Between the spring foot and the antenna of a robot's radio mast sits a short link, through which the cable leaves. A clamp of 22 mm bore grips it from its lower end to 15 mm up. A second one, of the same bore, starts at 34 mm and grips for 15 mm. The antenna's jack hangs in the upper clamp with a 5 mm coaxial cable, which must come out sideways between the clamps and run down 21 mm from the axis, on the right. When the mast whips against an obstacle, the link sees about 2.5 N m. It stands in the rain. 40 a year.

The clamps fix the outside at 22 mm and the length at 34 + 15 = 49 mm. What is left to choose is the wall and the way out for the cable.

Stock tube with a 2 mm wall, in 6061-T6, leaves an 18 mm bore, in which a 5 mm cable can turn towards the side. It also stands up to the pinch of the clamps, where a thinner wall could be crushed.

The window is a slot 10 mm wide and 18 mm long, milled through one wall only and centred 27 mm up, so its top end runs 2 mm under the upper clamp. Its length lets the cable leave at a slant instead of kinking over an edge, and its round ends spare the tube sharp corners. At the slot about 345 mm³ of section modulus remain, so 2.5 N m makes 7 MPa.

The tube is sawn, milled once and anodised against the weather.

CAD program (build123d, mm):

```python
"""Mast tube."""

from build123d import *

MAST_D = 22
MAST_WALL = 2
MAST_Z = (388, 437)
MAST_WINDOW = (415, 18, 10)
ON = (Align.CENTER, Align.CENTER, Align.MIN)
CUT = Mode.SUBTRACT

z, length, width = MAST_WINDOW
with BuildPart() as tube:
    Cylinder(MAST_D / 2, MAST_Z[1] - MAST_Z[0], align=ON)
    Hole(MAST_D / 2 - MAST_WALL)
    with BuildSketch(Plane.XZ):  # the coaxial cable leaves here
        with Locations((0, z - MAST_Z[0])):
            SlotOverall(length, width, rotation=90)
    extrude(amount=MAST_D, mode=CUT)

result = tube.part
```
